This hub connects a brake's friction disc to a motor shaft. The disc must turn with the shaft yet slide freely along it, since it moves 0.2 mm at each release.

Distances run rearward from a shoulder on the shaft, 32 mm across. The seat behind it is 28.08 mm in diameter, and a ring closes the space at 16 mm. A key, 8 mm wide and 14 mm long, is centred at 8.5 mm and stands up to 17 mm from the axis.

The disc is 2.5 mm thick and lies at 1.5 to 4 mm; it comes on from the front, and its hole will be cut to suit you. Its linings have a 47 mm bore. Fixed parts surround the hub: a 45 mm recess at the very front and a 46 mm bore at 5 to 7.8 mm.

Torque reaches 10.8 N·m, both ways, at a standstill. 2,000 a year.

A square is the simplest drive that also slides, and the disc can be laser-cut to match it. The hub is turned from C45 tube to 43 mm, which clears the fixed bores by at least 1 mm.

Four flats, 35 mm across, are milled over the front 10 mm, well past the disc. The round outside cuts off the corners and leaves flats 25 mm wide. The disc bears near their ends, about 12.5 mm from the middle, so 10.8 N·m puts some 216 N on each. A 0.6 mm bevel at the front leads the disc on.

The broached keyway reaches 17.3 mm from the axis. Under a flat that would leave 0.2 mm of steel, so it points to a corner of the square, where at least 2.4 mm remains.

The bore is 28.05 mm, shrunk on with 0.03 mm of grip. The hub is 16 mm long and fills the space between shoulder and ring.

The part in CadQuery (millimetres):

```python
"""Brake hub. The keyway points along X, to a corner of the square.

Z is the shaft's axis, rearward positive. The shaft's shoulder, from which the brief measures, lies at z = 11.
"""

import cadquery as cq

TIGHT = 0.03  # interference of press fits, on the shaft
RING_FIT = 0.08
STACK_AT = 31
CORE_SEAT_D = 28
CORE_BORE = CORE_SEAT_D + RING_FIT - TIGHT
RING_T = 4
KEY_W = 8
KEYWAY_HUB = 3.3
HUB_OD, HUB_SQUARE, HUB_SQUARE_L, HUB_START, HUB_LEAD_IN = 43, 35, 10, 11, 0.6
HUB_END = STACK_AT - RING_T

hub = (
    cq.Workplane("XY", origin=(0, 0, HUB_START))
    .circle(HUB_OD / 2)
    .circle(CORE_BORE / 2)
    .extrude(HUB_END - HUB_START)
    .faces(">Z").edges().chamfer(0.4)
    .faces("<Z").edges(cq.selectors.RadiusNthSelector(0)).chamfer(0.4)
    .faces("<Z").edges(cq.selectors.RadiusNthSelector(-1)).chamfer(HUB_LEAD_IN)
)

flat, end = HUB_SQUARE / 2, HUB_START + HUB_SQUARE_L
side = (
    cq.Workplane("XZ")
    .polyline([(flat - HUB_LEAD_IN, HUB_START), (HUB_OD, HUB_START), (HUB_OD, end), (flat, end), (flat, HUB_START + HUB_LEAD_IN)])
    .close()
    .extrude(HUB_OD / 2, both=True)
)
for angle in range(45, 360, 90):
    hub = hub.cut(side.rotate((0, 0, 0), (0, 0, 1), angle))

keyway = cq.Workplane("XY", origin=(0, 0, HUB_START)).box(
    CORE_SEAT_D / 2 + KEYWAY_HUB, KEY_W, HUB_END - HUB_START, centered=(False, True, False)
)

result = hub.cut(keyway)
```
